Where a conduit ends on a robot arm, its cable bundle comes straight down through a plate, and something must take the conduit's pull and twist there. Design that holder. Measure from the bundle's axis and the plate's underside.
- The plate has two 4.5 mm holes, 19.3 mm out from the axis, 35 and 44 to the side.
- A bought P-clip grips the bundle. Its legs need an upright face 13.3 mm out, with an M5 screw 16 to the side and 17 down.
- A lock nut round the bundle, 44 over its corners and 6 high, sits against the plate. The conduit fitting's thread, 32 across, passes through it and ends 9 below the plate.
- A round upright wall, radius 50.7, stands about a line 5 mm from the bundle's axis, on the side toward the two holes.

Count on 100 N along the bundle. There are two per arm, so 1,000 a year, for dry indoor use.

A single flat piece does this: 6061 bar, 12 mm thick, milled to outline. One broad face takes the clip's legs, and the top edge takes two blind M4 threads, 9 mm deep.

The clip sits below the lock nut, but the screws are further out. So the bracket is stepped: its arm runs 10 mm below the plate and clears the 6 mm nut by 4 and the end of the fitting's thread by 1. The arm is 14 mm high. At the step, 27 mm from the bundle, 100 N bends it with 100 x 27 / (12 x 14² / 6) = 7 MPa, so the thickness is there for the threads, not for strength. The step's inner corner has a 4.5 mm radius.

The outer corner would stand 50.8 mm from the wall's centre line, which is in the wall. A 4 mm bevel brings it to 48.9 and leaves 1.8 mm.

The model, in CadQuery:

```python
"""Clamp bracket. Hangs beside each conduit fitting and carries the harness's clamp, so that the conduit's pull and twist end there.

It lies flat here: x runs to the side from the bundle's axis, y up to the plate's underside at 0, and z out from the clip's face, which is 13.3 mm from that axis.
"""

import cadquery as cq

PITCH = {3: 0.5, 4: 0.7, 5: 0.8, 6: 1}
P_CLIP_D = 22  # diameter of the cable, pipe or hose that it holds
P_CLIP_T = 0.8  # thickness of the band
P_CLIP_LINER = 1.5  # thickness of the rubber under the band
P_CLIP_HX = 16.0  # from the bundle's axis to the screw
CLAMP_R = P_CLIP_D / 2 + P_CLIP_LINER + P_CLIP_T
CLAMP_DROP = 17
BRACKET_T, BRACKET_H, BRACKET_FROM, BRACKET_TO, BRACKET_STEP, BRACKET_THREAD = 12, 24, 8, 49, (27, 10), 9  # the step passes under the fitting's nut
BRACKET_BEVEL = 4  # keeps its outer corner clear of the round wall
BRACKET_SCREWS = [(CLAMP_R + BRACKET_T / 2, y) for y in (35, 44)]


def tap(body, face, places, m, depth):
    """Blind threads, drilled three pitches deeper."""
    return (
        body.copyWorkplane(cq.Workplane(face))
        .pushPoints(places).circle(m / 2).cutBlind(depth)
        .pushPoints(places).circle((m - PITCH[m]) / 2).cutBlind(depth + 3 * PITCH[m])
    )


BRACKET_OUTLINE = [(BRACKET_FROM, -BRACKET_H), (BRACKET_TO, -BRACKET_H), (BRACKET_TO, 0), (BRACKET_STEP[0], 0), (BRACKET_STEP[0], -BRACKET_STEP[1]), (BRACKET_FROM, -BRACKET_STEP[1])]
BRACKET_FOOT, BRACKET_HOLES, BRACKET_FILLET = "XZ", [(y, x - CLAMP_R) for x, y in BRACKET_SCREWS], 4.5

bracket = (
    cq.Workplane("XY")
    .polyline(BRACKET_OUTLINE).close()
    .extrude(BRACKET_T)
    .edges(cq.selectors.NearestToPointSelector((*BRACKET_OUTLINE[4], BRACKET_T / 2)))
    .fillet(BRACKET_FILLET)
    .edges(">X and >Z")
    .chamfer(BRACKET_BEVEL)
    .copyWorkplane(cq.Workplane("XY"))
    .pushPoints([(P_CLIP_HX, -CLAMP_DROP)])
    .circle(5 / 2)
    .cutBlind(BRACKET_T)
)
bracket = tap(bracket, BRACKET_FOOT, BRACKET_HOLES, 4, BRACKET_THREAD)

result = bracket
```
